A gas cartridge stands in a shallow recess, and needs steadying higher up so that it can't lean away from the valve above it. Your part does that on the post's side, from a post beside the cartridge. On the open side the valve does it: its cup, 11 mm in bore, fits 1.5 mm down over the 10.7 mm boss on the cartridge's top, and the valve is locked there.

Datum is the cartridge's axis. The cartridge's body is 66 mm across, with wider rims at its foot and shoulder; your part meets only the plain wall between them. The post is an upright 16 mm stainless tube, its axis 62 mm away, and your part is welded to it. The cartridge is slid in level by hand, along a line 130° round from the post, and must pass freely.

It weighs 0.36 kg full and rests on its foot, so only light sideways pushes arrive here. The stand is polished. We need 180 a year.

The way in decides how far the arms may reach. The part is 46 mm wide and hollowed to a radius of 33.3 mm, 0.3 mm clear of the cartridge, so its rounded arms end 41° either side of the post's line. They hold 76° of the wall, enough to centre the cartridge sideways while it is pressed towards the post. They can't keep it from leaning out of the open side, and a push to one side alone slides it outward along an arm. The valve's cup holds it there once the valve is locked; until then the cartridge only stands on its foot. On its way in along the 130° line, the cartridge passes the nearer arm with 0.2 mm or more to spare. The arm tips are rounded to 1.5 mm so that they don't scratch it.

It is 304 stainless steel, like the post it is welded to, and 8 mm thick. The post's hole is 16.3 mm, with 20 mm of metal towards the cartridge and 9 mm behind. The outer corners have 10 mm radii.

All of this is one flat outline, so laser cutting makes the whole part. It is polished after welding.

CAD program (OpenSCAD, mm):

```openscad
// Fork.

$fn = 96;

POST_X = 62;
POST_HOLE = 16.3;
FORK_T = 8;
FORK_W = 46;
FORK_X = 79;
FORK_PLAY = 0.3;
CAN_D = 66;

CORNER_R = 10;
TIP_R = 1.5;

module plate() {
    hull() {
        translate([0, -FORK_W / 2])
            square([1, FORK_W]);
        for (side = [-1, 1])
            translate([FORK_X - CORNER_R, side * (FORK_W / 2 - CORNER_R)])
                circle(r = CORNER_R);
    }
}

module fork() {
    linear_extrude(height = FORK_T)
        difference() {
            // Round the two tips beside the can
            offset(r = TIP_R)
                offset(delta = -TIP_R)
                    difference() {
                        plate();
                        circle(r = CAN_D / 2 + FORK_PLAY, $fn = 256);
                    }
            translate([POST_X, 0])
                circle(d = POST_HOLE);
        }
}

fork();
```
